- Fixes a steering servo to a plywood shelf inside a boat's stern.
- Datum: middle of the servo's body, on the shelf's top face; x along the body.
- The servo's body is 40 x 20 mm and hangs 27 mm below its ears. The ears have holes for M3 screws on a 48 x 10 mm pattern, and are 2.5 mm thick. The servo's lead is 3.5 mm thick and leaves the middle of the body's +x end, 23 mm below the ears.
- The shelf is 12 mm thick and has an opening of 58 x 24 mm round the servo.
- At stall, the servo pushes or pulls along x with up to 220 N, about 23 mm above the shelf.
- A worn servo must be changed from above with one small key, many times over.
- Damp, salty air. Number a year: 20.

The shelf's opening is longer than the servo's screw pattern, so the ears have nothing under them. Wood threads would not stand repeated changes anyway. A metal plate across the opening solves both.

It is 3 mm aluminium 5052, which gives an M3 thread six turns. The window is 40.6 x 20.6 mm, so the body drops in with 0.3 mm on each side, and 2.2 mm of metal remains between window and thread. With a plain window, though, the servo could not be fitted or changed from above: its 3.5 mm lead sticks out at the body's end, where the gap is only 0.3 mm. So the window has a notch for the lead in the middle of its +x end, 4 mm wide and 6 mm deep. That leaves 1.5 mm of metal between the notch and each thread beside it.

Outside, the plate is 90 x 56 mm. Its four fixing holes, on 74 x 40 mm, land 8 mm outside the opening and 8 mm inside the plate's edge. The servo's pull tips the plate with 220 x 0.023 = 5 N m. Over 74 mm that is 68 N on a pair of screws, which tapping screws in plywood hold.

The plate is laser-cut flat, then the M3 holes are tapped in a jig. It is anodised against the salt.

The model, in CadQuery:

```python
"""Servo plate."""

import cadquery as cq

SIDES = (1, -1)  # either side of the middle, in x and in y
TAPPING_CLEAR = 3.8
SERVO_PLATE = (90, 56)
SERVO_PLATE_T = 3
SERVO_BODY = (40, 20)
LEAD_NOTCH = (6, 4)  # depth and width, at the window's +x end
SERVO_HOLES = (48, 10)
PLATE_SCREWS = (74, 40)


def corners(length, width):
    return [(i * length / 2, j * width / 2) for i in SIDES for j in SIDES]


def rounded_plate(length, width, radius):
    return (
        cq.Workplane("XY")
        .rect(length, width)
        .extrude(SERVO_PLATE_T)
        .edges("|Z")
        .fillet(radius)
    )


window = rounded_plate(SERVO_BODY[0] + 0.6, SERVO_BODY[1] + 0.6, 1)
notch = rounded_plate(2 * LEAD_NOTCH[0], LEAD_NOTCH[1], 1).translate(
    ((SERVO_BODY[0] + 0.6) / 2, 0, 0)  # half of it lies in the window
)

plate = (
    rounded_plate(*SERVO_PLATE, 5)
    .cut(window)
    .cut(notch)
    .faces(">Z")
    .workplane(origin=(0, 0, SERVO_PLATE_T))
    .pushPoints(corners(*PLATE_SCREWS))
    .hole(TAPPING_CLEAR)
    .faces(">Z")
    .workplane(origin=(0, 0, SERVO_PLATE_T))
    .pushPoints(corners(*SERVO_HOLES))
    .hole(2 * 1.5)  # M3
)

result = plate
```
